This is the fastest shaft of a clockwork toy, at up to 3,700 rpm and 0.7 N mm, and it runs in 1.6 mm holes in two 0.6 mm plates that stand 19 mm apart. Measured from the right plate's inner face, a 44-tooth gear of module 0.5 and shift −0.3 drives it 4.4 times faster at 2.1 to 2.7 mm, on an axis 13.5 mm away; a grit wheel, 6 mm wide with a 2.5 mm bore, must run under a 2.3 mm flint centred at 9.5 mm; and a soft brake rotor, 3 mm wide with a 1.75 mm bore, belongs in a drum that takes up the last 4.3 mm, at least 4 mm from the grit. The right plate is fitted last, over this shaft and two others with pivots 2.6 and 2.3 mm long; 100,000 a year.

Ten teeth give the ratio of 4.4. On so small a pinion they are best cut on the shaft itself, so I head a brass blank in one piece and hob it. A shift of +0.3 strengthens the roots and matches the gear's −0.3.

From the teeth on, the shaft only gets thinner, so everything slides on from one end. A 3.5 mm shoulder stops the grit wheel, which is glued on a 2.45 mm seat and spans 5.2 to 11.2 mm from the right plate, under the whole flint. At 15.2 mm the shaft drops to 2 mm. That step stops the rotor 4 mm from the grit, and a knurl holds its bore, which is stretched by 0.25 mm.

The pivots are 1.5 mm thick, pointed, and 2 mm long. Being the shortest of the three, they enter the right plate last, when the other shafts are already caught.

The part in FreeCAD (millimetres):

```python
"""Spark pinion. It lies along z, with z = 0 midway between the plates: the right plate's inner face is at z = -9.5, the left one's at 9.5."""

import math
import FreeCAD as App
import Part
from FreeCAD import Vector

MODULE, SHIFT, BACKLASH = 0.5, 0.3, 0.05
PINION_TEETH = 10
SPARK_BORE = 2.5
SPARK_STOP_D = 3.5
SPARK_STOP_X = -4.3
GLUE_GAP = 0.05
SHAFT_D = 2.4
PIVOT_D = 1.5
PIVOT_POINT = (0.5, 0.7)
END_PLAY = 0.2
SPARK_X = (-8.6, -5.8)
SPARK_PIVOT_L = 2


def reach(distance, angle):
    return Vector(distance * math.cos(math.radians(angle)), distance * math.sin(math.radians(angle)), 0)


SIDE_X = 9.5
ROTOR_X = 5.7
ROTOR_SEAT_D = 2


def stepped(start, *steps):
    """A profile (radius, z) from (diameter, length) or (diameter, length, diameter at its end), upward from start."""
    profile = [(0, start)]
    for diameter, length, *end in steps:
        profile += [point for point in ((diameter / 2, start), ((end[0] if end else diameter) / 2, start + length)) if point != profile[-1]]
        start += length
    return [*profile, (0, start)]


def turned(profile):
    points = [Vector(r, 0, z) for r, z in profile]
    face = Part.Face(Part.makePolygon(points + points[:1]))
    return face.revolve(Vector(0, 0, 0), Vector(0, 0, 1), 360)


def flank(module, teeth, shift, steps=2):
    """Radius and half angle of an involute tooth, from root to tip."""
    pitch, pressure = module * teeth / 2, math.radians(20)
    base, root, tip = pitch * math.cos(pressure), pitch + module * (shift - 1.25), pitch + module * (shift + 1)
    half = (module * (math.pi / 2 + 2 * shift * math.tan(pressure)) - BACKLASH) / (2 * pitch) + math.tan(pressure) - pressure
    points = []
    for k in range(steps + 1):
        r = base + (tip - base) * k / steps
        a = math.acos(min(1, base / r))
        points.append((r, math.degrees(half - math.tan(a) + a)))
    return [(root, points[0][1])] + points


def gear(module, teeth, shift):
    points, edges, step = flank(module, teeth, shift), [], 360 / teeth
    root, root_angle = points[0]
    tip = points[-1][0]
    for k in range(teeth):
        up, down = ([reach(r, k * step + way * a) for r, a in points] for way in (-1, 1))
        edges += [
            Part.LineSegment(up[0], up[1]).toShape(),
            Part.Arc(up[1], up[2], up[3]).toShape(),
            Part.Arc(up[3], reach(tip, k * step), down[3]).toShape(),
            Part.Arc(down[3], down[2], down[1]).toShape(),
            Part.LineSegment(down[1], down[0]).toShape(),
            Part.Arc(down[0], reach(root, (k + 0.5) * step), reach(root, (k + 1) * step - root_angle)).toShape(),
        ]
    return Part.Face(Part.Wire(edges))


BODY_X = SIDE_X - END_PLAY


def spindle(pivot, teeth_x, after):
    """Start and steps of a pinion's shaft between two pointed pivots; after: the steps next to the teeth."""
    tip, point = PIVOT_POINT
    return (-BODY_X - pivot, (tip, point, PIVOT_D), (PIVOT_D, pivot - point), (SHAFT_D, BODY_X + teeth_x[1]), *after,
            (PIVOT_D, pivot - point), (PIVOT_D, point, tip))


def spark_spindle():
    """With a shoulder for the spark wheel, and a shoulder and a knurled seat for the governor's rotor."""
    return spindle(SPARK_PIVOT_L, SPARK_X, [(SPARK_STOP_D, SPARK_STOP_X - SPARK_X[1]), (SPARK_BORE - GLUE_GAP, ROTOR_X - SPARK_STOP_X), (ROTOR_SEAT_D, BODY_X - ROTOR_X)])


profile = stepped(*spark_spindle())
teeth_x = SPARK_X

pinion = gear(MODULE, PINION_TEETH, SHIFT).extrude(Vector(0, 0, teeth_x[1] - teeth_x[0]))
pinion.translate(Vector(0, 0, teeth_x[0]))

result = turned(profile).fuse(pinion).removeSplitter()
Part.show(result)
```
